- Job: one of four feet of a wafer boat. It also spaces two electrode ears and carries current between them, about 9 A.
- Datums: the floor and the boat's vertical centre plane.
- Ears: 2.5 mm thick, 40 mm long, from 65 to 97 mm up. Their facing sides are 55.25 and 79.75 mm from the centre plane. Other blocks continue the row beyond both, no lower than 65 mm.
- Two 8 mm rods, 74 mm up and 20 mm apart along the boat, clamp the row. They grow 7.6e-6/K.
- The boat slides on lengthwise, from either end, astride a support 147 mm wide and 40 mm high. It may shift at most 1.5 mm either way, also when hot.
- Load: 288 N when set down hard, on two feet at worst, so 144 N.
- 480 °C, 2 mbar, silane, ammonia, plasma; hydrofluoric acid cleaning. No metal.
- 2,400 a year, one design for all corners.

Block and leg are one piece of graphite, which conducts and bears the heat and acid. Its growth matches the rods, so the clamp stays tight. It is milled and drilled, and the clamped faces are ground 24.5 mm apart.

The pad stands 74.25 mm from the centre plane, 0.75 mm clear of the support. Heating to 480 °C adds 7.6e-6 × 460 × 74.25 = 0.26 mm, still within 1.5 mm.

Under the ears the leg may be wider than the block. It reaches 5.25 mm past the block's outer face, which makes it 10.75 mm thick at the pad instead of 5.5 mm. A gap of 0.5 mm keeps it off the ear above. The inner side flares towards the block above the support's top, with 8 mm radii in its hollows.

Both pad ends have 2 mm bevels at 45 degrees to lead the boat on, so one part fits every corner. The foot's flat is 2 mm wide and bears 144 N / (2 × 40 mm) = 1.8 MPa, against 104 MPa in compression.

CAD program (FreeCAD, mm):

```python
"""Foot block."""

import FreeCAD as App
import Part
from FreeCAD import Vector

PLATE_T = 2.5
GAP = 11
PITCH = PLATE_T + GAP
BLOCK_L, BLOCK_H, BLOCK_W = 40, 32, 2 * GAP + PLATE_T
ROD_EDGE, END_ROD_PITCH = 9, 20
END_HOLE = 8.4
FOOT_AT, FOOT_H = 5, 65
FOOT_GAUGE = 148.5  # between the pads, +0.1/-0.9 on the built boat; the furnace's support is narrower than 147.6
PAD_AT = FOOT_GAUGE / 2 - FOOT_AT * PITCH
LEG_ROOT, LEG_IN, LEG_OUT = 66, 76.5, 85
HAUNCH_H, PAD_TOP, PAD_BOTTOM, PAD_RAMP, PAD_LEAD = 20, 25, 41, 5, 2
TOE_W, TOE_H = 2, 8
LEG_R = 8
EAR_ROOM = 0.5
BLOCK_HOLES = [(side * END_ROD_PITCH / 2, ROD_EDGE) for side in (-1, 1)]


def foot_profile():
    """Seen along the boat: x outward from the block's middle, y up from its underside.

    Returns the corners and, among them, the hollows to be rounded.
    """
    root, inner, outer = (y - FOOT_AT * PITCH for y in (LEG_ROOT, LEG_IN, LEG_OUT))
    half = BLOCK_W / 2
    hollows = [(root, 0), (PAD_AT, -HAUNCH_H), (inner, -PAD_BOTTOM - PAD_RAMP)]
    corners = [(half, BLOCK_H), (-half, BLOCK_H), (-half, 0), *hollows[:2], (PAD_AT, -PAD_BOTTOM), hollows[2],
               (inner, -FOOT_H), (inner + TOE_W, -FOOT_H), (outer, TOE_H - FOOT_H),
               (outer, -EAR_ROOM), (half, -EAR_ROOM)]
    return corners, hollows


end = -BLOCK_L / 2
corners, hollows = foot_profile()
points = [Vector(end, y, x) for x, y in corners]
part = Part.Face(Part.makePolygon(points + points[:1])).extrude(Vector(BLOCK_L, 0, 0))
hollow_edges = [e for e in part.Edges
                if any((e.CenterOfMass - Vector(0, y, x)).Length < 0.01 for x, y in hollows)]
part = part.makeFillet(LEG_R, hollow_edges)

# Lead-in: a 45 degree slope along the pad's edge, with a conical upper end
lead_z = PAD_AT - PAD_LEAD / 2
wide, narrow = 1.5 * PAD_LEAD, 0.5 * PAD_LEAD
slope = [Vector(end, -PAD_TOP, lead_z - wide), Vector(end, -PAD_TOP, lead_z + wide),
         Vector(end + PAD_LEAD, -PAD_TOP, lead_z + narrow), Vector(end + PAD_LEAD, -PAD_TOP, lead_z - narrow)]
lead_in = Part.Face(Part.makePolygon(slope + slope[:1])).extrude(Vector(0, PAD_TOP - FOOT_H, 0))
axis_point = Vector(end, -PAD_TOP, lead_z)
half_slope = [axis_point, slope[1], slope[2], Vector(end + PAD_LEAD, -PAD_TOP, lead_z)]
round_end = Part.Face(Part.makePolygon(half_slope + half_slope[:1])).revolve(axis_point, Vector(-1, 0, 0), 180)
lead_in = lead_in.fuse(round_end).removeSplitter()
part = part.cut(lead_in)
part = part.cut(lead_in.mirror(Vector(0, 0, 0), Vector(1, 0, 0)))

for x, y in BLOCK_HOLES:
    part = part.cut(Part.makeCylinder(END_HOLE / 2, BLOCK_W, Vector(x, y, -BLOCK_W / 2)))

result = part.removeSplitter()
Part.show(result)
```
